This is the plate from which everything on a crate gripper hangs. Datum: the crate's centre, x along its 600 mm length, y across its 400. The gripper must stay within that outline.

- Robot's tool joint, 158 across, on top at x = −90: spigot 80, six M10 on a 125 circle, a 10 mm dowel at 62.5 ahead of the joint's centre.
- Two jaw cylinders below, one at each end: M6 threads at x = ±182 and ±206, y = ±21.
- Valve box on top at (185, 118): M6 threads ±54 and ±50 from there; its hoses leave downward.
- M12 x 1 crate sensor at (244, −70).
- Two 304 side plates, 6 thick, along the long edges, outer faces at y = ±194.

In hard braking each jaw pulls down with 300 N at x = ±298. It is washed daily, and every kilogram comes off the payload. 100 a year.

The side plates set the width: with their outer faces at ±194 and 6 mm each, the deck is 376 wide. At 520 long it covers the cylinders' screws and the sensor and stays inside the crate's outline.

It is 304, like the sides it is welded to, and 6 mm thick. Suppose the sides did not help: the front jaw then bends the deck beside the tool joint with 300 x 309 = 93 N m. Beside the two middle windows 208 mm of width is left, a section modulus of 1,248 mm³, and the stress is 74 MPa. The sides lower that.

Five windows of 130 x 84 save about 2.5 kg and let wash water through. A sixth, 84 x 70, passes the valve's hoses. A small slot takes a tie for them, and an M6 thread takes an earth stud.

The laser cuts all of this in one go. Only the threads and the dowel hole need a second step. Long edges are broken by 0.3 for cleaning hands.

The part in build123d (millimetres):

```python
"""Gripper deck."""

import math
from typing import Callable, NamedTuple
from build123d import *

class Holes(NamedTuple):
    """Holes at points of a frame. They start at height z and are drilled from the side way; a spot face of diameter sink lies at z, open for rise above."""
    at: Location
    points: list
    z: float
    way: int
    d: float
    depth: float
    kind: str = "through"
    sink: float = 0
    rise: float = 0
    fine: float = 0

    @property
    def pitch(self):
        return self.fine or PITCH.get(self.d, 0)


class Seat(NamedTuple):
    """A round machined face at height z, from radius inner to r, open for rise toward the side way, with a lead-in at its mouth."""
    at: Location
    r: float
    z: float
    way: int
    rise: float
    inner: float = 0
    lead: float = 0


class Rim(NamedTuple):
    """A broken edge of radius r, on a face at height z that looks toward the side way; side is 1 round the outside and -1 round a bore."""
    at: Location
    r: float
    z: float
    way: int
    side: int = 1


class Verge(NamedTuple):
    """A broken edge round a face of any outline. The frame's z looks out of the face; sketch(by) is the outline, drawn in by so much."""
    at: Location
    sketch: Callable


def polar(r, degrees):
    return r * math.cos(math.radians(degrees)), r * math.sin(math.radians(degrees))


def circle_of(r, count, first=None, gap=0):
    """Evenly spaced points, less those within gap degrees of +x."""
    angles = [(180 / count if first is None else first) + 360 * k / count for k in range(count)]
    return [polar(r, a) for a in angles if gap <= a % 360 <= 360 - gap]


def corners(u, v, centre=(0, 0)):
    return [(centre[0] + a * u, centre[1] + b * v) for a, b in ((1, 1), (-1, 1), (-1, -1), (1, -1))]


def clear(at, points, z, way, thread, depth, rise=0):
    return Holes(at, points, z, way, CLEARANCE[thread], depth, "through", SPOT[thread] if rise else 0, rise)


def tapped(at, points, z, way, thread, depth, through=False, fine=0):
    return Holes(at, points, z, way, thread, depth, "tapped through" if through else "tapped", fine=fine)


HERE = Location()
FLIP = Rot(180, 0, 0)
PITCH = {3: 0.5, 4: 0.7, 5: 0.8, 6: 1, 8: 1.25, 10: 1.5, 12: 1.75, 16: 2, 20: 2.5, 24: 3}
CLEARANCE = {3: 3.4, 4: 4.5, 5: 5.5, 6: 6.6, 8: 9, 10: 11, 12: 13.5, 16: 17.5, 20: 22}
SPOT = {5: 10, 6: 11, 8: 15, 10: 18, 12: 20, 16: 26}
EDGE_BREAK, DRESSED = 0.5, 0.3  # off the cut edges that a hand meets: milled, and with the flap wheel
FLANGE_REACH = 194


def screw_ring(screws, gap=0):
    return circle_of(screws[1], screws[2], gap=gap)


WRIST_REDUCERS = {5: ((80, 65, 54), (-14, 21, -15, 29), (6, 72.5, 12, 25), (10, 40, 10, 45)), 6: ((71, 58, 52), (-15, 24, -32, 24), (6, 66, 12, 45), (10, 30, 8, 30))}
NOSE_FACE = 128
FLANGE_BACK = 172
FLANGE_CIRCLE_R = 62.5
FLANGE_PILOT = (40, 8)
FLANGE_THICK = FLANGE_REACH - FLANGE_BACK
HUB_FACE = NOSE_FACE - WRIST_REDUCERS[6][1][2] - FLANGE_REACH
HUB_SCREW_SEAT = -19
FLANGE_CUTS = {
    "hub screws": clear(HERE, screw_ring(WRIST_REDUCERS[6][3]), HUB_SCREW_SEAT, 1, 10, HUB_SCREW_SEAT - HUB_FACE, -HUB_SCREW_SEAT),
    "tool screws": tapped(HERE, circle_of(FLANGE_CIRCLE_R, 6), 0, 1, 10, FLANGE_THICK, True),
    "pin": Holes(HERE, [(FLANGE_CIRCLE_R, 0)], 0, 1, 10, 12, "reamed")}
DECK_SIZE, DECK_THICK, DECK_CORNER = (520, 376), 6, 6
GRIPPER_OFFSET = 90  # the crate's middle, ahead of the tool joint's centre
DECK_SCREWS = [(u - GRIPPER_OFFSET, v) for u, v in FLANGE_CUTS["tool screws"].points]
DECK_WINDOWS = [(x, y, 130, 84) for x, y in ((-170, 120), (-170, -120), (170, -120), (0, 130), (0, -130))]
TIE_SLOT = (0, 71)
CYLINDER_X = 165
CYLINDER_SCREWS = corners(12, 21, (29, 0))
SENSOR_THREAD = tapped(HERE, [(244, -70)], DECK_THICK, 1, 12, DECK_THICK, True, fine=1)
VALVE_AT = (185, 118)
VALVE_SCREWS = (54, 50)
VALVE_WINDOW = (84, 70)


def outline(points, plane=Plane.XY):
    """A polygon; a third number rounds that corner."""
    face = Face(Wire.make_polygon([(p[0], p[1], 0) for p in points]))
    for u, v, r in (p for p in points if len(p) == 3):
        face = face.fillet_2d(r, [face.vertices().sort_by_distance((u, v, 0))[0]])
    return plane * face


def rounded(width, height, r, centre=(0, 0), plane=Plane.XY):
    return outline([(*p, r) if r else p for p in corners(width / 2, height / 2, centre)], plane)


def turned(profile, at=HERE, mode=Mode.ADD):
    """Revolves a half section (r, z) about the frame's z."""
    revolve(at * outline(profile, Plane.XZ), Axis(at.position, Plane(at).z_dir), mode=mode)


def raised(sketch, z0, z1, at=HERE, mode=Mode.ADD):
    """Extrudes sketches drawn in XY from z0 to z1 of the frame."""
    sketches = sketch if isinstance(sketch, list) else [sketch]
    extrude([at * Pos(0, 0, z0) * s for s in sketches], z1 - z0, dir=Plane(at).z_dir, mode=mode)


def disc(r, centre=(0, 0)):
    return Pos(*centre) * Face(Wire.make_circle(r))


def pilot_drill(h):
    """Diameter and full depth of the drill that goes before a tap or reamer."""
    if h.kind.startswith("tapped"):
        return round(h.d - h.pitch - 0.01, 1) if h.d != 8 else 6.8, h.depth + 2 * h.pitch
    if h.kind.startswith("reamed"):
        return round(h.d) - (0.2 if h.d <= 13 else 0.5), h.depth + 0.5 * (h.kind == "reamed")
    return h.d, h.depth


def machined(*features):
    """Cuts seats, holes and edge breaks."""
    for f in features:
        if isinstance(f, Verge):
            kept = Solid.make_loft([(Pos(0, 0, z) * f.sketch(EDGE_BREAK + z)).outer_wire() for z in (-3, 1)], ruled=True)
            add(f.at * (Solid.extrude(Pos(0, 0, -2.5) * f.sketch(-1.5), (0, 0, 3)) - kept), mode=Mode.SUBTRACT)
            continue
        if isinstance(f, Rim):
            turned([(f.r + f.side * out, f.z + f.way * h) for out, h in ((-1 - EDGE_BREAK, 1), (1, 1), (1, -1 - EDGE_BREAK))], f.at, Mode.SUBTRACT)
            continue
        if isinstance(f, Seat):
            mouth = [(f.r, f.rise - f.lead), (f.r + f.lead, f.rise)] if f.lead else [(f.r, f.rise)]
            turned([(r, f.z + f.way * h) for r, h in [(f.inner, 0), (f.r, 0), *mouth, (f.inner, f.rise)]], f.at, Mode.SUBTRACT)
            continue
        core, deep = pilot_drill(f)
        profile = [(0, f.rise), (f.sink / 2, f.rise), (f.sink / 2, 0)] if f.sink else [(0, 0)]
        profile += [(f.d / 2, 0), (f.d / 2, -f.depth)]
        profile += [(core / 2, -f.depth), (core / 2, -deep), (0, -deep - 0.3 * core)] if "through" not in f.kind else [(0, -f.depth)]
        hole = Solid.revolve(outline(profile, Plane.XZ), 360, Axis.Z)
        add([at * hole for at in mouths(f)], mode=Mode.SUBTRACT)


def mouths(h, lift=0):
    """A place at each hole's mouth, z out of the hole."""
    return [h.at * Pos(u, v, h.z + h.way * lift) * (HERE if h.way > 0 else FLIP) for u, v in h.points]


def flat(sketch, thick, *features, windows=()):
    with BuildPart() as piece:
        raised(sketch, 0, thick)
        if windows:
            raised(list(windows), 0, thick, mode=Mode.SUBTRACT)
        machined(*features)
    return piece.part


def discs(points, d):
    return [disc(d / 2, p) for p in points]


DECK_DOWEL = Holes(HERE, [(FLANGE_CIRCLE_R - GRIPPER_OFFSET, 0)], DECK_THICK, 1, 10, DECK_THICK, "reamed through")
DECK_EARTH = tapped(HERE, [(140, -30)], DECK_THICK, 1, 6, DECK_THICK, True)


def gripper_deck_blank():
    screws = [(side * (CYLINDER_X + u), v) for side in (1, -1) for u, v in CYLINDER_SCREWS] + corners(*VALVE_SCREWS, VALVE_AT)
    windows = [rounded(w, h, 15, (x, y)) for x, y, w, h in DECK_WINDOWS] + [rounded(*VALVE_WINDOW, 10, VALVE_AT), rounded(14, 6, 2, TIE_SLOT), disc(FLANGE_PILOT[0] + 0.1, (-GRIPPER_OFFSET, 0))]
    return flat(rounded(*DECK_SIZE, DECK_CORNER), DECK_THICK, SENSOR_THREAD, DECK_DOWEL, DECK_EARTH, windows=windows + discs(screws, CLEARANCE[6]) + discs(DECK_SCREWS, CLEARANCE[10]))


blank = gripper_deck_blank()

with BuildPart() as piece:
    add(blank)
    levels = piece.faces().filter_by(Plane.XY).sort_by(Axis.Z)
    chamfer([e for face in (levels[0], levels[-1]) for wire in face.wires() if wire.length > 100 for e in wire.edges()], DRESSED)

result = piece.part
```
